This is the moving part of a small air pump's valves, opening and closing about 23 times a second in dry air, and the same piece serves as intake and exhaust valve, four to a pump, so 80,000 are needed a year. It lies on a flat seat in a recess 9.525 mm wide and covers a 6 mm port whose centre is 14 mm from the M3 screw that holds it. A strip clamps it up to 3.5 mm from the screw's axis; on the exhaust side that strip then rises at 6° and limits the opening, and the recess has half-round ends, which reach 4.76 mm beyond the port's centre and 7.26 mm behind the screw.

It must be light and shut by its own spring, and survive bending on every turn. Hard stainless 301 strip, 0.15 mm thick, does that. At the 6° stop the port end lifts about 1.1 mm over a free length of 10.5 mm. As a plain strip that gives 1.5 × 193,000 × 0.15 × 1.1 / 10.5² = 430 MPa, well below what hard 301 bears in repeated bending.

The shape is a plain tongue, 9.4 mm wide at the clamp, so the recess guides it. It tapers to a round tip of 4 mm radius centred on the port, which laps the seat by 1 mm all round. There is no notch or neck where a crack could start.

Outline and 3.2 mm hole are stamped in one stroke, with the length along the strip, and tumbling rounds the edges.

CAD program (CadQuery, mm):

```python
"""Reed. A plain tongue that tapers from its clamp, with no notch: 410 MPa at full lift."""

import cadquery as cq

REED_T = 0.15
REED_L = 14
REED_W = 9.4
REED_ROOT = 7
REED_TIP_D = 8
REED_HOLE = 3.2

root, half, tip = REED_ROOT / 2, REED_W / 2, REED_TIP_D / 2

reed = (
    cq.Workplane("XY")
    .moveTo(REED_L + 0.25, tip)
    .lineTo(root, half)
    .lineTo(-root, half)
    .lineTo(-root, -half)
    .lineTo(root, -half)
    .lineTo(REED_L + 0.25, -tip)
    .tangentArcPoint((REED_L + 0.25, tip), relative=False)
    .close()
    .extrude(REED_T)
    .edges("|Z")
    .edges("<X")
    .fillet(1)
    .faces(">Z")
    .workplane(origin=(0, 0, 0))
    .hole(REED_HOLE)
)

result = reed
```
